- Keeps a small drone's battery from rattling, whichever maker's pack is fitted.
- The pack lies between a fixed stop at its front and a rigid latch tooth at its rear, 55.8 mm apart, face to face.
- Packs are 52 to 54 mm long, so 1.8 to 3.8 mm is left over.
- The stop's face is flat, 12 mm wide and 5.4 high, with a 0.4 mm radius along its foot. The pack's end is 17 x 12 mm and covers it.
- The pad stays on the stop while packs slide in and out from the rear, many times a day.
- The pack is pushed home by hand, so the pad must give easily.
- 25,000 a year.

One piece must fill anything from 1.8 to 3.8 mm and still push. A rigid shim can't, and a metal spring could dent a soft lithium pack. Self-adhesive foam does both jobs.

At 4 mm thick the pad would be squeezed by only 0.2 with the shortest pack. That is too little: foam sheet commonly varies by 10% in thickness, and a 3.6 mm pad would leave this pack 0.2 mm of play.

So the pad is 5 mm thick. The shortest pack squeezes it by 1.2 and a 53 mm pack by 2.2. Even a thin one, 4.5 mm, is squeezed by 0.7 with the shortest pack, which leaves something for the set that foam takes in use. The longest pack squeezes a 5 mm pad by 3.2, or 64%. Soft open-cell polyurethane foam bears that, and at about 10 kPa over 50 mm² it pushes back with only 0.5 N.

It is 10 x 5 mm: 1 mm inside the stop at each side, and short enough to stick flat above the radius at the foot.

The pad is die-cut from sheet. Its corners have a 0.5 mm radius, so there is no sharp point to start peeling.

CAD program (CadQuery, mm):

```python
"""Battery pad."""

import cadquery as cq

PAD_W = 10
PAD_H = 5
PAD_T = 5  # still fills the longest gap, 3.8, when the sheet is 10% thin
TAPE_CORNER = 0.5

result = (
    cq.Workplane("XY")
    .box(PAD_W, PAD_H, PAD_T, centered=(True, True, False))
    .edges("|Z")
    .fillet(TAPE_CORNER)
)
```
